This is the upper case half of a two-head bench pump. It is lowered over the finished drive and must be earthed. Datum: middle of the case at the seam with the base, x lengthwise, z up.
- Base: 90 mm wide, 256 mm long, with a tongue 3 mm high whose outer faces are 85.4 mm apart.
- End caps: 2.9 mm tapping screws along x at y = ±38.5, z = 53.5.
- Two crank housings, 62.6 mm wide, from x = ±29 to ±91, rise to z = 74.5 and must pass through the top.
- A moulded surround slides in from each end round its head. Its panel is 66.6 mm wide with 3 mm inner corners, starts at x = ±26.7, lies flush at z = 71.5 and clips under the opening's edge with a grip of 2.05 mm.
- Earth: an M4 hexagon bolt, 7 mm across flats, hangs inside at y = -24 near the middle.
- Wiped with water or ethanol. 5,000 a year.

The cover has to pass over two housings and accept panels from its ends, so its openings can run out to the ends. That leaves one constant section, extruded in 6063-T6, with two milled slots.

Each slot is 67 mm wide. This gives the panel 0.2 mm each side and the housing 2.2 mm. The slots stop 26.5 mm from the middle, and the 53 mm bridge between them ties the two sides together. The roof is 1.7 mm thick, thinner than the 2 mm side walls. At 2 mm it would be too much for the clips' grip of 2.05 mm: 0.06 to 0.1 mm of powder coat would make it 2.06 to 2.1 mm, and the surround would jam. From 1.7 mm, the 0.25 mm that an extrusion of this size may be over and 0.1 mm of coat bring it to 2.05 mm at most, which the clips still take. A roof 0.25 mm under leaves the surround up to 0.54 mm of play.

The earth bolt needs no hole in the visible top. A track under the roof, 7.4 mm wide and 3.2 mm deep, holds its head against turning, and the shank hangs through a 4.5 mm gap. Milling the slots also removes the track outside the bridge.

Screw ports of 2.3 mm run the full length and are open inward, so the die stays simple. The outside is powder coated, and the earth point is masked.

The part in OpenSCAD (millimetres):

```openscad
// Cover. z = 0 is the bench, 42.5 mm below the seam with the base.

$fn = 96;

CASE_L = 256;
CASE_W = 90;
CASE_R = 2.5;
// heights above the bench
BOTTOM = 10;
SEAM = 42.5;
TOP = 114;
WALL = 2;
ROOF = 1.7;  // with 0.25 of tolerance and 0.1 of coat it still enters the surrounds' clips, which grip 2.05
FLOOR = BOTTOM + 4;  // top of the base's floor, which the cut at the seam removes here
// the cover's slots for the head surrounds
SLOT_W = 67;
SLOT_R = 3;
// ports for the end caps' screws, one on each side
SCREW_PORT_Y = 38.5;
SCREW_PORT_Z = 96;
// holds the head of the cover's M4 earth bolt
TRACK_Y = -24;
TRACK_SLOT = [7.4, 3.2];
TRACK_Z = TOP - 7;
HEAD_X = 60;

eps = 0.01;

module rounded_rectangle(size, r) {
    translate([r, r])
        offset(r = r)
            square([size[0] - 2 * r, size[1] - 2 * r]);
}

// open port for a tapping screw
module screw_port() {
    difference() {
        union() {
            circle(3);
            translate([0, -3.5 / 2])
                square([5, 3.5]);
        }
        circle(1.15);
        polygon([[0, 0], [-4, 2.8], [-4, -2.8]]);
    }
}

module track() {
    width = TRACK_SLOT[0] + 2 * WALL;
    height = TOP - WALL - TRACK_Z;
    difference() {
        translate([-width / 2, -height])
            square([width, height + WALL - ROOF + eps]);  // up to the thinner roof
        translate([-TRACK_SLOT[0] / 2, -TRACK_SLOT[1]])
            square(TRACK_SLOT);
        translate([-4.5 / 2, -height - eps])
            square([4.5, height + eps]);
    }
}

// The section of the cover, across y and z.
module case_section() {
    inner = CASE_W / 2 - WALL;
    difference() {
        translate([-CASE_W / 2, BOTTOM])
            rounded_rectangle([CASE_W, TOP - BOTTOM], CASE_R);
        translate([-inner, FLOOR])
            rounded_rectangle([2 * inner, TOP - ROOF - FLOOR], 1);
        translate([-CASE_W / 2 - 1, BOTTOM - 1])
            square([CASE_W + 2, SEAM - BOTTOM + 1]);
        for (side = [-1, 1])
            translate([side * CASE_W / 2, SEAM])
                circle(0.4, $fn = 4);
    }
    for (side = [0, 1])
        mirror([side, 0])
            translate([SCREW_PORT_Y, SCREW_PORT_Z])
                screw_port();
    translate([TRACK_Y, TOP - WALL])
        track();
}

difference() {
    rotate([90, 0, 90])
        linear_extrude(CASE_L, center = true)
            case_section();
    for (side = [0, 1])
        mirror([side, 0, 0])
            translate([HEAD_X - SLOT_W / 2, -SLOT_W / 2, TRACK_Z - eps])
                linear_extrude(TOP - TRACK_Z + 2 * eps)
                    rounded_rectangle([CASE_L / 2, SLOT_W], SLOT_R);
}
```
